Children lift this toy car by the pods on its sides, and the hanger passes that lift from a pod to the car: 5.3 N if they use one pod only. It stands upright, lengthwise; x is from the car's middle, z from the ground. The pod's two end plates cross it at x ±25. They are 2 mm thick, slotted for it from their top edge down to z 66, and push upward. Two brackets on the car, 2 mm thick, cross above it at x ±23 with their undersides at z 74.5, and hold it down. The wheels, 70 mm in diameter, turn about x ±67.5, z 35. There are two hangers in a car, so 20,000 a year.

Lift comes in at x ±25 and goes out at ±23, only 2 mm apart, so the hanger hardly bends: 2.65 N × 2 mm = 5.3 N mm at each end. Above each slot 8.5 mm of wood remains (24 mm³), which gives 0.2 MPa. Plain 2 mm plywood, laser-cut, is ample.

Two slots, 1.9 mm wide, run from the lower edge up to z 66. The hanger drops over both end plates, grips them and keeps them 50 mm apart. Its top edge lies at z 74.5, right under the brackets.

It is 64 mm long, which leaves 6 mm of wood outside each slot, or 2 mm at the lower edge, and 17 mm high. The outer corners are cut off, and the nearest one stays almost 10 mm from the wheel.

The part in CadQuery (millimetres):

```python
"""Pod hanger. Hooks over both pod ends and lies under the brackets.

Drawn flat: x is from the car's middle, y is the height from the ground, and the middle of the sheet is at z = 0.
"""

import cadquery as cq

PLY = 2
HALF = PLY / 2
PRESS = 0.1  # slots are this much narrower than what is pushed into them
GAUGE = PLY  # the batch of sheet as measured: the slots that grip a sheet follow it, tabs and seats don't
BRACKET_X = 23
POD_X = BRACKET_X + PLY
HANGER_END = 32
HANGER_Z = (57.5, 74.5)
HANGER_LAP = 66


def grip(middle, width=GAUGE):
    """The two sides of a slot that grips what is pushed into it."""
    return middle - (width - PRESS) / 2, middle + (width - PRESS) / 2


low, high = HANGER_Z
inner, outer = grip(POD_X)

hanger = (
    cq.Workplane("XY")
    .polyline(
        [
            (0, low),
            (inner, low),
            (inner, HANGER_LAP),
            (outer, HANGER_LAP),
            (outer, low),
            (HANGER_END - 4, low),
            (HANGER_END, low + 5),
            (HANGER_END, high - 2),
            (HANGER_END - 4, high),
            (0, high),
        ]
    )
    .close()
    .extrude(HALF, both=True)
    .mirror("YZ", union=True)
)

result = hanger
```
